- Job: bottom clamp plate for the four arms of a quadcopter, and floor of its camera cage. 5,000 a year.
- Datum: craft centre, x to the rear, y sideways, in mm.
- Arms lie on top at about 55° to x. Each takes two M3 screws from below, at (±20.5, ±22) and (±10.2, ±7.2).
- Four M3 pillars, 5 mm across, stand on top at (-69.5, ±12) and (-29.5, ±12), also screwed from below. Screw heads are 5.7 mm across.
- Two upright plates, 2 mm thick, stand at y = ±12.1. Each drops one tab, 5 mm long and 2.3 mm deep, at x = -62.
- Screw heads of the deck above, at (29.5, ±12), must stay reachable from below.
- Load: full thrust presses each arm's root down with about 156 N near its inner screw.
- Outdoor use, wet grass, crashes. Keep it light.

The plate has to be stiff, light and flat, so it is routed from 2.5 mm carbon and epoxy sheet. It is cut underside up in one set-up, because the screw-hole mouths and the 0.3 mm edge break are all on that face.

Lobes of 6 to 6.5 mm radius surround the outer arm screws and carry the grip out along each arm. The nose is 31 mm wide, which leaves about 0.6 mm of plate outside the pillars' screw heads. The rear edge stops at about x = 26.8 and is cut back further near y = 12, so a key reaches the deck's screws.

All twelve screw holes are 3.2 mm. Each tab slot is 5.25 x 2.25 mm, giving 0.25 mm of play, with 1.5 mm dog-bone corners because a round cutter can't leave square ones. A teardrop, a diamond and two vents take out weight between the screws.

The part in FreeCAD (millimetres):

```python
"""Lower plate."""

import math
import FreeCAD as App
import Part
from FreeCAD import Vector

BOTTOM_T = 2.5
TOP_T = 2.0  # upright plates
EDGE_BREAK = 0.3  # on the underside, at the outline, windows and screw holes; all other edges are tumbled
M3_CLEAR = 3.2
M3_MOUTH_D = M3_CLEAR + 2 * EDGE_BREAK
WHEELBASE = 315.0
MOTOR_X = 93.5
MOTOR_Y = math.sqrt((WHEELBASE / 2) ** 2 - MOTOR_X**2)
CLAMP_X, CLAMP_Y = 20.5, 22.0  # outer arm screws
ARM_ANGLE = math.degrees(math.atan2(MOTOR_Y - CLAMP_Y, MOTOR_X - CLAMP_X))
ARM_COS, ARM_SIN = math.cos(math.radians(ARM_ANGLE)), math.sin(math.radians(ARM_ANGLE))
ROOT_PITCH = 18.0  # outer to inner arm screw
ROOT_X, ROOT_Y = CLAMP_X - ROOT_PITCH * ARM_COS, CLAMP_Y - ROOT_PITCH * ARM_SIN
STANDOFF_Y, STANDOFF_X, BAY_L = 12.0, 29.5, 40.0
END_X = STANDOFF_X + BAY_L
BAY_X = STANDOFF_X + BAY_L / 2  # middle of the camera cage (-) and of the rear deck (+)
BODY_Y = 15.5  # half width of nose and tail
TAB_L, TAB_PITCH, TAB_PLAY, DOG_BONE_D = 5.0, 25.0, 0.25, 1.5
FRONT_TAB_X = -BAY_X - TAB_PITCH / 2
LOWER_OUTLINE = [
    (-75.5, 0, 60), (-73.3, BODY_Y, 3.5), (-37, BODY_Y, 34),  # nose
    (-20, 30.7, 6.5), (-3.7, 15.6, 2), (23, 30.7, 6), (27.2, 22, 6),  # clamp lobes
    (23.5, 10.5, 25), (15, 0, 3),  # fork
]
LOWER_TEARDROP = [(-67.8, 0, 4), (-63, 6.3, 3), (-43.5, 0, 1.8)]
LOWER_DIAMOND = [(-26.6, 0, 1.3), (-20.8, 6, 1.3), (-16, 0, 1.3)]
LOWER_VENT = [(-54.3, 9.4, 1), (-41, 4.1, 3), (-32.3, 4.1, 1), (-38, 9.4, 2)]
CAMERA_W, CAMERA_PLAY = 22.0, 0.2  # mini FPV camera, between the upright plates
SIDE_Y = (CAMERA_W + CAMERA_PLAY + TOP_T) / 2


def mirrored(corners):
    """The same corners on the other side of the centre line."""
    return [(x, -y, r) for x, y, r in reversed(corners)]


def symmetric(half):
    """All corners of an outline, from those of one half."""
    return half + mirrored([corner for corner in half if corner[1]])


def pairs(*places):
    """Each place (x, y), left and right."""
    return [(x, side * y) for x, y in places for side in (1, -1)]


def profile(corners):
    """A closed outline with each corner rounded to its radius."""
    points = [Vector(x, y, 0) for x, y, r in corners]
    arcs = []
    for i, (x, y, r) in enumerate(corners):
        corner = points[i]
        back = (points[i - 1] - corner).normalize()
        ahead = (points[(i + 1) % len(points)] - corner).normalize()
        half_angle = back.getAngle(ahead) / 2
        reach = r / math.tan(half_angle)
        inward = (back + ahead).normalize()
        middle = corner + inward * (r / math.sin(half_angle) - r)
        arcs.append((corner + back * reach, middle, corner + ahead * reach))
    edges = []
    for i, (start, middle, end) in enumerate(arcs):
        edges.append(Part.makeLine(arcs[i - 1][2], start))
        edges.append(Part.Arc(start, middle, end).toShape())
    return Part.Face(Part.Wire(edges))


def tab_slot(x, y):
    """A slot for one tab, with its four corners relieved."""
    length, width = TAB_L + TAB_PLAY, TOP_T + TAB_PLAY
    outer, inner = length / 2, length / 2 - DOG_BONE_D
    middle = (outer + inner) / 2
    side, crown = width / 2, width / 2 + DOG_BONE_D / 2

    def line(*ends):
        return Part.makeLine(*[Vector(x + u, y + v, 0) for u, v in ends])

    def arc(*points):
        return Part.Arc(*[Vector(x + u, y + v, 0) for u, v in points]).toShape()

    return Part.Face(Part.Wire([
        line((outer, -side), (outer, side)),
        arc((outer, side), (middle, crown), (inner, side)),
        line((inner, side), (-inner, side)),
        arc((-inner, side), (-middle, crown), (-outer, side)),
        line((-outer, side), (-outer, -side)),
        arc((-outer, -side), (-middle, -crown), (-inner, -side)),
        line((-inner, -side), (inner, -side)),
        arc((inner, -side), (middle, -crown), (outer, -side)),
    ]))


def underside(shape):
    return min(shape.Faces, key=lambda face: face.CenterOfMass.z)


def screw_hole(x, y):
    """A through hole, countersunk from below."""
    mouth = Part.makeCone(M3_MOUTH_D / 2, M3_CLEAR / 2, EDGE_BREAK, Vector(x, y, 0))
    shank = Part.makeCylinder(M3_CLEAR / 2, BOTTOM_T - EDGE_BREAK, Vector(x, y, EDGE_BREAK))
    return mouth.fuse(shank)


FRONT_STANDOFFS = pairs((-END_X, STANDOFF_Y), (-STANDOFF_X, STANDOFF_Y))
CLAMP_SCREWS = pairs((-CLAMP_X, CLAMP_Y), (CLAMP_X, CLAMP_Y))
ROOT_SCREWS = pairs((-ROOT_X, ROOT_Y), (ROOT_X, ROOT_Y))
LOWER_TABS = pairs((FRONT_TAB_X, SIDE_Y))

UP = Vector(0, 0, BOTTOM_T)

plate = profile(symmetric(LOWER_OUTLINE)).extrude(UP)
for window in (symmetric(LOWER_TEARDROP), symmetric(LOWER_DIAMOND), LOWER_VENT, mirrored(LOWER_VENT)):
    plate = plate.cut(profile(window).extrude(UP))
plate = plate.makeChamfer(EDGE_BREAK, underside(plate).Edges)
for x, y in LOWER_TABS:
    plate = plate.cut(tab_slot(x, y).extrude(UP))
for x, y in FRONT_STANDOFFS + CLAMP_SCREWS + ROOT_SCREWS:
    plate = plate.cut(screw_hole(x, y))

result = plate
Part.show(result)
```
